The gripper on our bench robot comes with bare steel jaws. We need the fingers that touch the work: smooth parts, 20 to 35 mm wide and up to 300 g, which mustn't be scratched. Two per gripper, 2,000 a year.

Measure from the jaw's front face and its lower end. The face is 20 mm wide, and the jaw behind it is 6 mm thick down to its end. Two M3 screws come through it from behind, 10 mm above the end and 10 mm apart, and stand out 7.5 mm. Higher up, 26 mm above the end, the jaw steps forward. The jaws' faces travel between 16 and 31 mm from the gripper's middle and press with 40 N. The fingers sometimes get pushed down onto a table.

Acetal doesn't mark the work, is tough and mills cleanly, so each finger is cut from flat bar.

Thickness sets the grip range. To close on 20 mm it must exceed 16 − 10 = 6 mm; to open past 35 mm it must stay under 31 − 17.5 = 13.5. At 9 mm the pair covers 14 to 44 mm. The threads run right through, and the screws end 1.5 mm short of the gripping face.

The finger is 25 mm wide and starts 25 mm above the jaw's end, 1 mm under the step. It reaches 10 mm below the jaw. There a heel 6 mm deep hooks under the jaw's end, so a push from the table goes straight into steel and not through the two screws. The heel also sets the height when the finger is fitted.

CAD program (CadQuery, mm):

```python
"""Finger. The jaw's front face is at y = 0 and its lower end at z = -123; z points up, and the gripping face looks toward -y."""

import cadquery as cq

JAW_TIP = 123
JAW_SCREWS = [(-5, -113), (5, -113)]
JAW_THREAD = 3
FINGER_WIDTH, FINGER_THICK, FINGER_TOP, FINGER_TIP, FINGER_HEEL = 25, 9, 98, 133, 6

finger = (
    cq.Workplane("YZ")
    .polyline([
        (-FINGER_THICK, -FINGER_TIP),
        (FINGER_HEEL, -FINGER_TIP),
        (FINGER_HEEL, -JAW_TIP),
        (0, -JAW_TIP),
        (0, -FINGER_TOP),
        (-FINGER_THICK, -FINGER_TOP),
    ])
    .close()
    .extrude(FINGER_WIDTH / 2, both=True)
)

screw_holes = (
    cq.Workplane("XZ")
    .pushPoints(JAW_SCREWS)
    .circle(JAW_THREAD / 2)
    .extrude(FINGER_THICK)
)

result = finger.cut(screw_holes)
```
